We need 400,000 of these a year, two to each valve. It is the ring that seals between a polished, chrome-plated ball and the brass housing.

The ball is 31 mm in diameter, with its centre 14 mm from the flat floor that the ring sits on. The floor is in a round pocket, 26 mm across and 3 mm deep, which then opens out in a 45° cone. The passage through the middle is 19 mm and must stay clear.

It should seal against the ball at almost no pressure, and at 40 bar, when the ball is pushed onto it by the line. The ball turns on it by hand, so friction matters. The medium is water or air, -20 to 110 °C. Pocket depths are held to 0.02 mm.

Low friction and a tight fit on a hard ball point to PTFE, turned from tube.

The face is a sphere of the ball's own 15.5 mm radius, centred 14.12 mm above the back. The ball's centre is at 14 mm, so the ring is squeezed by 0.12 mm before any pressure comes on. Its outside is 25.7 mm, leaving 0.15 mm all round in the pocket: the ball can stretch the ring like a hoop, which keeps it springy.

At 4 mm thick, the ring touches the ball from 19 to 23.5 mm in diameter. At 40 bar the ball pushes with 4 MPa × π/4 × 21.2² = 1.4 kN on 149 mm², or 9.5 MPa. Plain PTFE just bears that cold. For 40 bar at 110 °C the same shape needs a glass-filled grade.

A flat rim, 1.1 mm wide, remains outside the sphere, so there is no feather edge. The back's outer corner has a 0.4 mm chamfer.

The part in OpenSCAD (millimetres):

```openscad
// Seat.

$fn = 96;

EDGE = 0.4; // chamfer of machined edges
POCKET_D = 26;
POCKET_X = 14;
BALL_D = 31;
BORE = 19;
SEAT_T = 4;
SEAT_ROOM = 0.15; // the ball spreads a seat into the room round its rim, so that it springs like a hoop
SEAT_SQUEEZE = 0.12; // pockets and seats are held to 0.02; a seat is drawn free, on its floor and so far into the ball
SEAT_D = POCKET_D - 2 * SEAT_ROOM;

module ball_profile() {
    translate([0, POCKET_X + SEAT_SQUEEZE])
        circle(d = BALL_D);
}

module seat() {
    rotate_extrude()
        difference() {
            polygon([
                [BORE / 2, 0],
                [SEAT_D / 2 - EDGE, 0],
                [SEAT_D / 2, EDGE],
                [SEAT_D / 2, SEAT_T],
                [BORE / 2, SEAT_T],
            ]);
            ball_profile(); // spherical face
        }
}

seat();
```
